- Half of a two-piece joint between a drone's leg and its landing skid. Both halves should be the same piece.
- Datum: where the two axes cross at 90 degrees, in the plane between the halves.
- Skid: 19.05 mm tube that runs through, with a 3.2 mm hole at the datum, square to that plane.
- Leg: 19.05 mm tube that ends 10 mm from the skid's axis, with a like hole at 28 mm.
- Rubber sleeves on the skid begin 22 mm from the leg's axis.
- The skid's axis is 13 mm above the ground.
- Landing: 432 N along the leg.
- Mud, crop spray, 0 to 40 °C.
- 2,400 a year.

With 2,400 a year from one cavity, injection moulding is the cheap way. The half is symmetrical about the leg's axis, so two copies close on each other. PA6-GF30 keeps its shape under the bolts.

The shell has an outside radius of about 12 mm, which leaves 2.3 to 2.5 mm of wall over the tubes and stays clear of the ground. It reaches 21 mm along the skid to each side and 38 mm up the leg.

Four M3 bolts close the joint. One passes through the skid and one through the leg, and these also pin the tubes. The other two sit in the corners, 14 mm out and 14 mm up. In a landing each half takes 216 N from the leg's bolt on 3 x 3 mm of boss, or 24 MPa.

Each half stops 0.4 mm short of the middle plane, so the bolts clamp the tubes first. Sides and holes are tapered for the mould.

CAD program (FreeCAD, mm):

```python
"""Tee half."""

import math

import FreeCAD as App
import Part
from FreeCAD import Vector

LEG_D = 19.05
TEE_R, TEE_RUN, TEE_STEM, TEE_GAP, TEE_BOSS_H, TEE_BOSS_R = 12, 21, 38, 0.4, 12.5, 4
TEE_LEG_BOLT, TEE_EAR, TEE_DRAFT = 28, 14, 1.5
TEE_BOLTS = [(0, 0), (0, TEE_LEG_BOLT), (-TEE_EAR, TEE_EAR), (TEE_EAR, TEE_EAR)]


def along_x(radius, length):
    """A cylinder along x, centred on the origin."""
    cylinder = Part.makeCylinder(radius, length, Vector(0, 0, -length / 2))
    return cylinder.rotated(Vector(0, 0, 0), Vector(0, 1, 0), 90)


def along_y(radius, length):
    """A cylinder from the origin along +y."""
    return Part.makeCylinder(radius, length).rotated(Vector(0, 0, 0), Vector(1, 0, 0), -90)


def outline(z, inset=0):
    """The tee's rectangular outline at height z, set in if asked."""
    x = TEE_RUN - inset
    y0, y1 = -20 + inset, TEE_STEM - inset
    return Part.makePolygon([
        Vector(-x, y0, z),
        Vector(x, y0, z),
        Vector(x, y1, z),
        Vector(-x, y1, z),
        Vector(-x, y0, z),
    ])


def tee_bores():
    """What the skid (x) and the leg (y) take up in a tee."""
    return along_x(LEG_D / 2, 100).fuse(along_y(LEG_D / 2, 60))


bores = tee_bores()
tee = along_x(TEE_R, 2 * TEE_RUN + 2).fuse(along_y(TEE_R - 0.2, TEE_STEM + 1))
block = Part.makeLoft(
    [outline(0), outline(15, 15 * math.tan(math.radians(TEE_DRAFT)))], True, True
)
tee = tee.common(block)

bosses = [
    Part.makeCone(TEE_BOSS_R + 0.4, TEE_BOSS_R, TEE_BOSS_H, Vector(x, y, 0))
    for x, y in TEE_BOLTS
]
tee = tee.multiFuse(bosses).removeSplitter()
tee = tee.cut(bores)
tee = tee.cut(Part.makeBox(100, 100, 20, Vector(-50, -50, TEE_GAP - 20)))

for x, y in TEE_BOLTS:
    tee = tee.cut(Part.makeCone(1.6, 1.85, TEE_BOSS_H, Vector(x, y, 0)))

result = tee.removeSplitter()
Part.show(result)
```
